Please design the side insulation for the block that heats our samples. The block is 306 x 75 mm and 75 mm high, and runs at 130 °C, at most 150 °C. It sits in the middle of a sheet-metal casing, 356 x 125 mm inside. Three equal rings, one on another, shall fill the gap over the block's full height; that makes 120 a year.

Measured from the block's centre, four round bars of 10 mm stand upright at x = ±160, y = ±55 mm and pass all three rings. The rings go over the block from above before the casing closes round them. They carry nothing but themselves. The room is at 25 °C, and about 15 W of loss through all the sides together is acceptable.

At 150 °C most foams are out, so the ring is mineral fibre felt, knife-cut from a 25 mm layer. Three layers make up the block's 75 mm.

The outline is 355 x 124 mm and the window 307 x 76 mm. That leaves 0.5 mm on each side, both to the casing and to the block, and a wall of 24 mm. One ring loses about 0.045 x 0.0215 x 105 / 0.024 = 4 W at 130 °C, so three lose some 13 W.

The bars decide the only other feature. A closed 12 mm hole at y = 55 would leave just 1 mm of felt to the edge, which tears at the first handling. So each bar has a slot, 12 mm wide and open to the long side. About 11 mm of felt still separates the slot's end from the window.

CAD program (build123d, mm):

```python
"""Hot insulation ring."""

import math
from build123d import *

BLOCK_L = 306
BLOCK_W = 75
LAYER = 25
HOT_BOX, COLD_BOX = (BLOCK_L + 2 * LAYER, BLOCK_W + 2 * LAYER), (BLOCK_L + 4 * LAYER, BLOCK_W + 6 * LAYER)
LAYER_HOLE = 18
HANGER_D = 10
HOT_HANGERS = (320, 110)
COLD_HANGERS = (320, 180)
UP = (Align.CENTER, Align.CENTER, Align.MIN)
EZ = Vector(0, 0, 1)


def aim(at, way, x=None):
    """A place whose z points along way."""
    return Plane(at, x_dir=x, z_dir=way).location


def grid(pitches, middle=(0, 0)):
    return [(middle[0] + i * pitches[0] / 2, middle[1] + j * pitches[1] / 2) for i in (-1, 1) for j in (-1, 1)]


def at_z(points, z):
    return [(x, y, z) for x, y in points]


def rod(d, length, places, way=EZ, mode=Mode.ADD):
    with Locations(*[aim(p, way) for p in places]):
        Cylinder(d / 2, length, align=UP, mode=mode)


def bore(d, depth, places, way=EZ):
    rod(d, depth, places, way, Mode.SUBTRACT)


def slab(w, d, r, z0, z1, middle=(0, 0), mode=Mode.ADD):
    with BuildSketch(Plane((*middle, z0))) as outline:
        RectangleRounded(w, d, r)
    extrude(outline.sketch, amount=z1 - z0, mode=mode)


def layer(box):
    slab(box[0] - 1, box[1] - 1, 3, 0, LAYER)
    if box == COLD_BOX:
        bore(LAYER_HOLE, LAYER, at_z(grid(COLD_HANGERS), 0))
    else:
        for x, y in grid(HOT_HANGERS):
            slab(HANGER_D + 2, 2 * LAYER, HANGER_D / 2, 0, LAYER, (x, y + math.copysign(LAYER - HANGER_D / 2 - 1, y)), Mode.SUBTRACT)


def ring(box):
    layer(box)
    Box(BLOCK_L + 1, BLOCK_W + 1, LAYER, align=UP, mode=Mode.SUBTRACT)


with BuildPart() as felt:
    ring(HOT_BOX)

result = felt.part
```
